The shoulder joint of a robot arm has to be fixed to the upper link's beam, and its bearing needs clamping from below. One part should do both. Heights count from the bearing's lower face, upward.

The bearing's outer ring is 41 across; leave its inner 33 free. The joint's housing, 52 across, stands round the bearing and has six lengthways 3.4 holes on a circle of 46.5, threaded further up. Its lower face is at 0.1, so the bearing's ring stands 0.1 proud of it. The beam is a ring, 52 inside and 68 outside, with its lower face at 11. A fixed collar, 31 across, comes up through the middle.

A cover encloses everything: its floor is at −5, its wall at a radius of 34.5. Screw heads must fit in there too.

The arm brings a tilting moment of 20 N m and a peak torque of 11 N m. Make 600 a year.

Clamp and mounting flange become one turned aluminium cup. Its floor, 3 thick, presses the bearing's ring; its rim, 68 across, rises to 11 and meets the beam.

The floor's bore is 35. That leaves the collar 2 all round and still covers the outer ring by 3. The cup's 52.05 bore takes the housing over 11 of its height, so the joint is centred before any screw is tight.

Six screws on the housing's circle of 46.5 clamp the stack. An M3 head is 3 high and would reach −6, into the cover. Counterbores 1.3 deep bring it to −4.7.

Six more 3.4 holes on a circle of 60 join the rim to the beam, with 2.3 of wall on each side. The tilting moment loads the worst of these screws with 2 × 20 / (6 × 0.03) = 222 N, which is little for an M3. Low button heads fit above the cover's floor without counterbores.

The model, in build123d:

```python
"""Shoulder flange."""

import math
from build123d import *

def polar(r, count, start=0):
    return [(r * math.cos(math.radians(start + 360 * k / count)), r * math.sin(math.radians(start + 360 * k / count))) for k in range(count)]


CLEAR = {2: 2.4, 2.5: 2.9, 3: 3.4, 4: 4.5, 5: 5.5}
JOINT_PLAY = 0.05  # of a pilot that is pushed in by hand
LEAD_IN = 0.4  # chamfer of seats and spigots
JOINT_D, TIE_HOLES = 52, polar(23.25, 6, 30)
SHOULDER_BORE = 35
JOINT_CAP_T = 3
TIE_SINK = 1.3
SHOULDER_Z = 248
BEAM_Z = (259, 283)
BEAM_RING_R = 34
FLANGE_HOLES = polar(30, 6, 30)
FAR = 600
ALL = (-FAR, FAR)
CUT = Mode.SUBTRACT


def mid(span):
    return (span[0] + span[1]) / 2


def long(span):
    return abs(span[1] - span[0])


def rod(d, at, span, axis="z"):
    """A cylinder along an axis; at: its two other coordinates, in the order x, y, z."""
    centre = list(at)
    centre.insert("xyz".index(axis), mid(span))
    with BuildPart() as part:
        with Locations(tuple(centre)):
            Cylinder(d / 2, long(span), rotation={"x": (0, 90, 0), "y": (90, 0, 0), "z": (0, 0, 0)}[axis])
    return part.part


def polygon(corners):
    """An outline through corners (x, y) or (x, y, radius)."""
    with BuildSketch() as outline:
        with BuildLine():
            Polyline(*[c[:2] for c in corners], close=True)
        make_face()
        for c in corners:
            if len(c) > 2 and c[2] > 0:
                fillet(outline.vertices().sort_by_distance((c[0], c[1], 0))[0], c[2])
    return outline.sketch if outline.sketch.faces()[0].normal_at().Z > 0 else Sketch([-outline.sketch.faces()[0]])


def turned(profile):
    """A round body about z from its half section: corners (diameter, z) or (diameter, z, radius)."""
    with BuildPart() as part:
        with BuildSketch(Plane.XZ):
            add(polygon([(c[0] / 2, *c[1:]) for c in profile]))
        revolve(axis=Axis.Z)
    return part.part


def rods(d, places, span, axis="z"):
    return [rod(d, at, span, axis) for at in places]


def section(outside, inside):
    return turned(outside + inside[::-1])


def shaft_run(d, low, high, first=LEAD_IN, last=LEAD_IN):
    """An outer diameter with a chamfer at each end that has one."""
    return ([(d - 2 * first, low)] if first else []) + [(d, low + first), (d, high - last)] + ([(d - 2 * last, high)] if last else [])


def bore_run(d, low, high, first=LEAD_IN, last=LEAD_IN):
    return ([(d + 2 * first, low)] if first else []) + [(d, low + first), (d, high - last)] + ([(d + 2 * last, high)] if last else [])


FLANGE_TOP = BEAM_Z[0] - SHOULDER_Z
SHOULDER_FLANGE = (shaft_run(2 * BEAM_RING_R, -JOINT_CAP_T, FLANGE_TOP), bore_run(SHOULDER_BORE, -JOINT_CAP_T, 0, 0, 0) + bore_run(JOINT_D + JOINT_PLAY, 0, FLANGE_TOP, first=0))

with BuildPart() as flange:
    add(section(*SHOULDER_FLANGE))
    add(rods(CLEAR[3], TIE_HOLES + FLANGE_HOLES, ALL) + rods(6, TIE_HOLES, (-JOINT_CAP_T, TIE_SINK - JOINT_CAP_T)), mode=CUT)

result = flange.part
```
